Design the panel through which power, signals and air enter a robot's base.

- Datum: the middle of the panel, x across, y up.
- Base: a flat face of about 500 x 195 mm with a window of 390 x 120. M6 threads at x = ±69 and ±207, y = ±73. A foam seal lies between.
- Power socket: flange 140 x 43, cut-out 112 x 35, four M4 screws at 130 x 32.
- Signal socket: flange 113 x 43, cut-out 86 x 35, four M4 screws at 103 x 32.
- Air: a bulkhead union with an M16 body. Earth: one M6 screw.
- Battery unit: a 90 x 70 board enters from outside. Its 134 x 116 cover has four M6 screws at 110 x 92.
- Sockets and cover must come off from outside.
- Plugs are pulled by hand; the hall is dusty.
- 300 a year.

Sockets and battery cover are unscrewed from outside, where no one can hold a nut behind the panel. The plate therefore carries their threads itself. In 6.35 mm steel an M6 screw finds six turns and an M4 nine; a 3 mm sheet would give M6 only three. The same thickness keeps the panel stiff when a plug is pulled.

The plate is 440 x 170 mm, which covers the base's window by 25 mm all round for the seal. Both sockets stand upright, power at x = -125 and signal at x = 30. Air union and earth screw share the strip between them at x = -50. The battery opening, 96 x 76 at x = 135, lets the board through with 3 mm on each side.

One laser program cuts the outline, windows and holes. The threads are tapped afterwards. The plate is deburred and painted, with the earth point masked so that the washer under the earth lug touches bare steel.

CAD program (OpenSCAD, mm):

```openscad
// Connector plate.

$fn = 96;

CLEARANCE_6 = 6.6;

// Sockets: span, window
SIZE_16 = [103, 86];
SIZE_24 = [130, 112];
SOCKET_WIDTH = [32, 35];
BULKHEAD_HOLE = 16.5;
THICK = 6.35;

PANEL_SIZE = [440, 170];
BATTERY_WINDOW = [96, 76];
BATTERY_SCREWS = corners_of(55, 46);
PANEL_SCREWS = [for (x = [-207, -69, 69, 207], y = [-73, 73]) [x, y]];
POWER_SOCKET = [-125, 0];
SIGNAL_SOCKET = [30, 0];
AIR_INLET = [-50, 25];
EARTH_SCREW = [-50, -30];
BOARD_PLACE = [135, 0];

function corners_of(x, y) = [[x, y], [-x, y], [-x, -y], [x, -y]];

module oblong(size, radius) {
    offset(r = radius)
        square([size[0] - 2 * radius, size[1] - 2 * radius], center = true);
}

module holes(points, diameter) {
    for (p = points)
        translate(p) circle(d = diameter);
}

// Window and M4 tapped holes of one socket
module socket(size) {
    oblong([SOCKET_WIDTH[1], size[1]], 3);
    holes(corners_of(SOCKET_WIDTH[0] / 2, size[0] / 2), 4);
}

// Window and M6 tapped holes of the battery board
module battery_board() {
    oblong(BATTERY_WINDOW, 5);
    holes(BATTERY_SCREWS, 6);
}

linear_extrude(height = THICK)
    difference() {
        oblong(PANEL_SIZE, 10);
        holes(PANEL_SCREWS, CLEARANCE_6);
        translate(POWER_SOCKET) socket(SIZE_24);
        translate(SIGNAL_SOCKET) socket(SIZE_16);
        holes([EARTH_SCREW], 6);
        translate(BOARD_PLACE) battery_board();
        holes([AIR_INLET], BULKHEAD_HOLE);
    }
```
